Design the air cylinder that forms the lower half of a small gripper. Datum: rod axis at the base; x along the 20 x 16 mm body, z up; joint at z = 12.

- Piston: oval, x -4.85 to 5.85, y ±4.85, blunt toward -x. Its underside travels from z = 3.4 to 5.4; a 3.8 mm screw head hangs 2.2 below, and its 5 mm sealing washer 0.2. Its 1.5 mm O-ring sits on a groove floor at y ±3.75.
- Cover: oval spigot, x -5.2 to 6, y ±5.1, from z = 9, with a 1 mm O-ring; 0.7 mm flange on top, 0.6 mm larger all round than the bore there.
- Upper housing: M2 x 12 screws from below at (-7.4, 5.4) and (7.4, -5.4); 2 mm dowels on the other diagonal.
- Adapter plate: M2 at (4.25, 5.75) and (-4.25, -5.75), 3 mm sleeves; air at (-6.5, -1.1) to open, (5.2, -1.1) to close.
- M3 hose ports at -x.
- Switch holder at +x: M2 at z = 9.2, dowel at z = 6.4.

Air to 8 bar; 2,000 a year.

The housing has to be light, hold 8 bar and give a seal a smooth, hard wall. I mill it from 7075-T6, hard anodise it and polish the bore. The bore is milled last, so no drill leaves a burr in it.

The bore is 11 x 10 mm and blind, with its floor at z = 3.4, so there is no lower cover to seal. It sits off centre: 5 mm of wall toward -x takes the M3 ports, 4 mm toward +x takes the holder's screw. The side walls are 3 mm.

From z = 8.45 up, the bore is 0.2 mm larger all round and shifted 0.1 mm toward the ports. The piston's O-ring therefore passes the upper air hole without touching it, then enters its own bore over a 30° ramp. A 5.4 mm sump clears the piston's screw and its washer.

Between the bore and the base's mounting threads just under 0.6 mm of wall remains.

The model, in build123d:

```python
"""Cylinder housing."""

import math
from build123d import *

LENGTH, WIDTH = 20, 16
CORNER = 0.35  # chamfer of the four upright edges
BREAK = 0.2  # broken edges and the mouths of holes
LEAD_IN = 0.3
M2, M2_PITCH, M2_CLEAR = 2, 0.4, 2.2
M2_SEAT_D = 4.1
M3, M3_PITCH = 3, 0.5
DOWEL_D, DOWEL_L = 2, 4  # m6, a push fit in H7; each is trapped between two blind holes
DOWEL_DRILL_D, REAMER_ROOM = 1.9, 0.6  # the drill before a dowel's reamer, and how much deeper such a drill goes
CYLINDER_H = 12
BORE_L, BORE_W, BORE_FLOOR = 11, 10, 3.4  # polished to Ra 0.4 after anodising
BORE_BLUNT, BORE_CORNER = -5, 3.5  # the oval is blunt toward the ports, which need a 5 mm wall; its centroid is 0.3 off the rod
BORE_ARC_X = BORE_BLUNT + BORE_L - BORE_W / 2  # centre of its round end
STEP, STEP_X, STEP_Z = 0.2, -0.1, 8.45  # over the piston's run the bore is wider, by 0.3 at the upper passage, which the piston's O-ring passes untouched
SUMP_D, SUMP_FLOOR = 5.4, 1  # room for the head of the piston's screw and for its 5 mm washer, which sets the diameter
PORT_UPPER, PORT_LOWER = (-1.1, 9.4), (-4.6, 3.6)  # y, z: the upper one opens the jaws, the lower one closes them
PORT_THREAD, PORT_DEPTH = 3.5, 4.25  # for the stud of an ISO 16030 M3 fitting
PASSAGE_D = 0.8
PASSAGES = [(PORT_UPPER[0], 8.9), (-3.9, 3.85)]  # y, z: off their ports' axes, so that no seal runs over them
FEED_SEAT_D, FEED_SEAT_H = 3.8, 0.8  # hose-free feed through the base; the seats are 0.2 tight on O-rings 2 x 1
FEED_THREAD, FEED_DEPTH = 2.4, 3  # blind M2: when hoses go to the ports, an ISO 4026 M2x2 set screw with thread sealant shuts it, and stops at the thread's end under the base
FEED_OPEN, FEED_CLOSE = (-6.5, PORT_UPPER[0]), (5.2, PORT_UPPER[0])  # x, y
SCREW_X, SCREW_Y = 7.4, 5.4
HOUSING_SCREWS = [(-SCREW_X, SCREW_Y), (SCREW_X, -SCREW_Y)]
HOUSING_DOWELS = [(SCREW_X, SCREW_Y), (-SCREW_X, -SCREW_Y)]
HOUSING_SCREW_SEAT = 2.3
MOUNT_X, MOUNT_Y, MOUNT_THREAD, MOUNT_DEPTH = 4.25, 5.75, 5, 6  # M2 base mounting
MOUNTS = [(MOUNT_X, MOUNT_Y), (-MOUNT_X, -MOUNT_Y)]
SLEEVE_D, SLEEVE_DRILL_D, SLEEVE_SEAT = 3, 2.9, 1.2  # H7, reamed and left bare, for the adapter's 3 h6 centring sleeves
BLIND_THREAD, BLIND_DEPTH = 2.9, 3.5  # the holder's M2 hole in the 4 mm wall
COVER_FLANGE_H, COVER_FLANGE = 0.7, 0.7  # the flange's thickness, and how far its seat reaches beyond the bore: 0.1 more than the flange
COVER_SEAT_H = COVER_FLANGE_H + 0.05  # the housings close on each other, and the air holds the cover up
SEAL_LEAD, SEAL_LEAD_ANGLE = 0.25, 30  # at the mouth of the bore
HOLDER_H = 7.2
HOLDER_Z = CYLINDER_H - HOLDER_H
HOLDER_SCREW_Z = 4.4
HOLDER_DOWEL_Z = 1.6
ON_FLOOR = (Align.CENTER, Align.CENTER, Align.MIN)


def core(d, pitch):
    """Tap drill of a metric thread."""
    return d - pitch


def facing(origin, way):
    """A work plane at origin whose normal is way."""
    return Plane(origin, z_dir=way)


def bore(d, depth, mouth=0.0):
    """Cutter for a flat-bottomed hole that runs down from the origin; mouth is the diameter of its 90 degree countersink."""
    with BuildPart(mode=Mode.PRIVATE) as cutter:
        with Locations((0, 0, -depth)):
            Cylinder(d / 2, depth, align=ON_FLOOR)
        if mouth:
            with Locations((0, 0, (d - mouth) / 2)):
                Cone(d / 2, mouth / 2, (mouth - d) / 2, align=ON_FLOOR)
    return cutter.part


def tapped(d, pitch, thread, depth):
    """Cutter for a blind tapped hole with a chamfered mouth."""
    return bore(d, thread, d + BREAK) + bore(core(d, pitch), depth)


def reamed(d, depth, drill_d, lead=LEAD_IN):
    """Cutter for a blind reamed seat with a lead-in."""
    return bore(d, depth, d + 2 * lead) + bore(drill_d, depth + REAMER_ROOM)


def dowel_seat():
    return reamed(DOWEL_D, DOWEL_L / 2, DOWEL_DRILL_D)


def oval(grow=0.0):
    """The bore's outline, larger by grow all round."""
    blunt, half = BORE_BLUNT - grow, BORE_W / 2 + grow
    with BuildSketch(mode=Mode.PRIVATE) as outline:
        with BuildLine():
            FilletPolyline((BORE_ARC_X, half), (blunt, half), (blunt, -half), (BORE_ARC_X, -half), radius=BORE_CORNER + grow)
            CenterArc((BORE_ARC_X, 0), half, -90, 180)
        make_face()
    return outline.sketch


def upper_oval(grow=0.0):
    """The outline of the bore's wider part, where the cover sits."""
    return Pos(STEP_X, 0) * oval(STEP + grow)


def chamfered_rectangle(length, width, corner):
    with BuildSketch(mode=Mode.PRIVATE) as outline:
        Rectangle(length, width)
        chamfer(outline.vertices(), corner)
    return outline.sketch


with BuildPart() as housing:
    extrude(chamfered_rectangle(LENGTH, WIDTH, CORNER), CYLINDER_H)
    chamfer(housing.edges().group_by(Axis.Z)[0] + housing.edges().group_by(Axis.Z)[-1], BREAK)

    # blind oval bore in two steps, each with a lead-in for its O-ring, and a seat for the cover's flange
    shoulder, ramp = CYLINDER_H - COVER_SEAT_H, 2 * SEAL_LEAD / math.tan(math.radians(SEAL_LEAD_ANGLE))
    extrude(Plane.XY.offset(BORE_FLOOR) * oval(), CYLINDER_H, mode=Mode.SUBTRACT)
    extrude(Plane.XY.offset(STEP_Z) * upper_oval(), CYLINDER_H, mode=Mode.SUBTRACT)
    extrude(Plane.XY.offset(STEP_Z) * upper_oval(), -ramp, taper=SEAL_LEAD_ANGLE, mode=Mode.SUBTRACT)
    extrude(Plane.XY.offset(shoulder) * upper_oval(COVER_FLANGE), COVER_SEAT_H, mode=Mode.SUBTRACT)
    extrude(Plane.XY.offset(shoulder) * upper_oval(SEAL_LEAD), -ramp, taper=SEAL_LEAD_ANGLE, mode=Mode.SUBTRACT)
    with Locations((0, 0, BORE_FLOOR)):
        add(bore(SUMP_D, BORE_FLOOR - SUMP_FLOOR), mode=Mode.SUBTRACT)

    # joint with the guide housing
    with Locations(*[(x, y, CYLINDER_H) for x, y in HOUSING_DOWELS]):
        add(dowel_seat(), mode=Mode.SUBTRACT)
    with Locations(*[facing((x, y, 0), (0, 0, -1)) for x, y in HOUSING_SCREWS]):
        add(bore(M2_SEAT_D, HOUSING_SCREW_SEAT) + bore(M2_CLEAR, CYLINDER_H), mode=Mode.SUBTRACT)

    # base: mounting threads with sleeve seats, and the hose-free feed
    with Locations(*[facing((x, y, 0), (0, 0, -1)) for x, y in MOUNTS]):
        add(reamed(SLEEVE_D, SLEEVE_SEAT, SLEEVE_DRILL_D, BREAK) + tapped(M2, M2_PITCH, MOUNT_THREAD, MOUNT_DEPTH), mode=Mode.SUBTRACT)
    with Locations(*[facing((x, y, 0), (0, 0, -1)) for x, y in (FEED_OPEN, FEED_CLOSE)]):
        add(bore(FEED_SEAT_D, FEED_SEAT_H) + tapped(M2, M2_PITCH, FEED_THREAD, FEED_DEPTH), mode=Mode.SUBTRACT)
    for place, top in ((FEED_OPEN, PORT_UPPER[1]), (FEED_CLOSE, BORE_FLOOR)):
        with Locations(facing((*place, 0), (0, 0, -1))):
            add(bore(PASSAGE_D, top), mode=Mode.SUBTRACT)

    # M3 ports and their passages into the two chambers
    with Locations(*[facing((-LENGTH / 2, y, z), (-1, 0, 0)) for y, z in (PORT_UPPER, PORT_LOWER)]):
        add(tapped(M3, M3_PITCH, PORT_THREAD, PORT_DEPTH), mode=Mode.SUBTRACT)
    with Locations(*[facing((-LENGTH / 2, y, z), (-1, 0, 0)) for y, z in PASSAGES]):
        add(bore(PASSAGE_D, LENGTH / 2), mode=Mode.SUBTRACT)

    # screw and dowel of the sensor holder
    with Locations(facing((LENGTH / 2, 0, HOLDER_Z + HOLDER_SCREW_Z), (1, 0, 0))):
        add(tapped(M2, M2_PITCH, BLIND_THREAD, BLIND_DEPTH), mode=Mode.SUBTRACT)
    with Locations(facing((LENGTH / 2, 0, HOLDER_Z + HOLDER_DOWEL_Z), (1, 0, 0))):
        add(dowel_seat(), mode=Mode.SUBTRACT)

result = housing.part
```
